- Job: hold the wire loom in the middle of a drone arm's root, and keep spray that gets into the arm at its folding hinge out of the machine's body.
- The root is a metal socket with a plain round bore of 40.2 mm, open at its end, which lies inside the body. The bore is plain for the first 17 mm; behind that come cross holes and the tip of a dowel.
- The loom is a round bundle, 9 mm across, on the bore's axis. It arrives finished, with plugs on both ends that are larger than the bundle.
- When the arm folds, the loom draws slack from further out in the arm. It mustn't slide here.
- Fitted by hand, without glue or tools.
- Mist of pesticide, vibration from the rotors.
- Four such arms on each machine, so 40,000 a year.

Because the plugs are already on, the loom can't be threaded through a closed hole. The grommet has to open sideways.

It is a 6 mm thick disc of EPDM, die cut from sheet, with a 9 mm hole and a 1.5 mm wide slit from the hole to the rim. The disc is 41.2 mm across, 1 mm over the bore. Pressing it in takes π × 1 = 3.1 mm off its circumference, twice the slit's width, so the slit shuts and the rubber tightens on the loom.

That squeeze also holds the disc in the plain bore, with no groove to turn in the metal and no glue. To service the loom, pull the disc out and open it.

CAD program (FreeCAD, mm):

```python
"""Root grommet."""

import FreeCAD as App
import Part
from FreeCAD import Vector

TUBE_D = 40
BOND = 0.2
LOOM_D, SQUEEZE, GROMMET_SLIT = 9, 1, 1.5
PLUG_T = 6


def grommet(d, height):
    """Slit, so that it opens round the finished loom; the bore that it is pressed into shuts it."""
    body = Part.makeCylinder(d / 2, height)
    bore = Part.makeCylinder(LOOM_D / 2, height)
    slit = Part.makeBox(d, GROMMET_SLIT, height, Vector(-d, -GROMMET_SLIT / 2, 0))
    return body.cut(bore).cut(slit).removeSplitter()


d = TUBE_D + BOND + SQUEEZE

result = grommet(d, PLUG_T)
Part.show(result)
```
